- Gives the fitter an M5 earth connection in the rim of a cast resin flange, and joins two buried metal parts to it.
- Radii are from the flange's axis; the insert lies radially.
- Rim: 55 mm radius. Clamp studs begin at 56.5 mm, so the insert must end short of that.
- Buried steel plate: 1.5 mm thick with a 5 mm hole, outer face at 37.3 mm. The insert goes in from outside and is carried by it during casting.
- Earth wire: 2 mm, arrives along the insert's axis from the centre and must be joined with good electrical contact; its end lies at 39.3 mm.
- The M5 screw's torque and pull must not loosen it.
- Outdoors; no path for oil through it.
- Three to a product: 30,000 a year.

Hexagon brass bar brings its own flats to resist the screw's torque, so 8 mm bar is sawn and turned. A neck 6 mm across and 2.5 mm wide lets resin lock it against pull.

The hexagon is 18 mm long, from the plate's face to 55.3 mm. There it stands 0.3 mm proud, so the earth lug meets metal before resin. A 5.1 mm spigot, 3 mm long, presses into the 5 mm hole and passes right through the plate.

The M5 thread is 8 mm deep in an 11 mm drilling, which gives the tap room. From the other end a 2.1 mm hole, 5 mm deep, takes the wire. Nearly 4 mm of solid brass remains between the two drill points, so no oil can pass.

The model, in OpenSCAD:

```openscad
// Earth insert. Z points outward from the plate's outer face, which lies 37.3 mm from the flange's axis.

$fn = 96;

LEAD_IN = 0.3;
TAP_CHAMFER = 0.2;
DRILL_POINT = 140;
INSERT_AF = 8;
// the neck anchors it in the resin
INSERT_L = 18;
NECK_D = 6;
NECK_W = 2.5;
NECK_Z = 3;
// pressed into the buried steel plate; knurled on the lathe and drawn plain
SPIGOT_D = 5.1;
SPIGOT_L = 3;
// M5 for the earth lead
EARTH_D = 5;
EARTH_PITCH = 0.8;
EARTH_L = 8;
EARTH_DRILL_L = 11;
LINK_HOLE_D = 2.1;
LINK_IN = 5;
// the chamfer begins just outside the flats
HEX_CHAMFER = 30;
HEX_LAND = 0.05;

eps = 0.01;

// A solid about Z, from corners [radius, height].
module turned(outline) {
    rotate_extrude() polygon(outline);
}

// The room that a drill leaves along Z, with its point.
module drilled(d, mouth, floor_z) {
    way = sign(floor_z - mouth);
    point = d / 2 / tan(DRILL_POINT / 2);
    turned([
        [0, mouth - way * eps],
        [d / 2, mouth - way * eps],
        [d / 2, floor_z],
        [0, floor_z + way * point]
    ]);
}

// A length of hexagon bar, its corners chamfered at both ends.
module hexagon(across, length) {
    r = across / 2;
    rise = across / 4 * tan(HEX_CHAMFER);
    face = r + HEX_LAND;
    rim = 1.5 * r + HEX_LAND;
    intersection() {
        linear_extrude(length) circle(r / cos(30), $fn = 6);
        turned([
            [0, 0], [face, 0], [rim, rise],
            [rim, length - rise], [face, length], [0, length]
        ]);
    }
}

module insert_outside() {
    difference() {
        hexagon(INSERT_AF, INSERT_L);
        translate([0, 0, NECK_Z])
            linear_extrude(NECK_W)
                difference() {
                    circle(INSERT_AF);
                    circle(NECK_D / 2);
                }
    }
    turned([
        [0, -SPIGOT_L],
        [SPIGOT_D / 2 - LEAD_IN, -SPIGOT_L],
        [SPIGOT_D / 2, LEAD_IN - SPIGOT_L],
        [SPIGOT_D / 2, eps],
        [0, eps]
    ]);
}

// The threaded length of the earth hole, with its countersink.
module earth_thread() {
    turned([
        [0, INSERT_L - EARTH_L],
        [EARTH_D / 2, INSERT_L - EARTH_L],
        [EARTH_D / 2, INSERT_L - TAP_CHAMFER],
        [EARTH_D / 2 + TAP_CHAMFER + eps, INSERT_L + eps],
        [0, INSERT_L + eps]
    ]);
}

difference() {
    insert_outside();
    drilled(EARTH_D - EARTH_PITCH, INSERT_L, INSERT_L - EARTH_DRILL_L);
    earth_thread();
    drilled(LINK_HOLE_D, -SPIGOT_L, LINK_IN - SPIGOT_L);
}
```
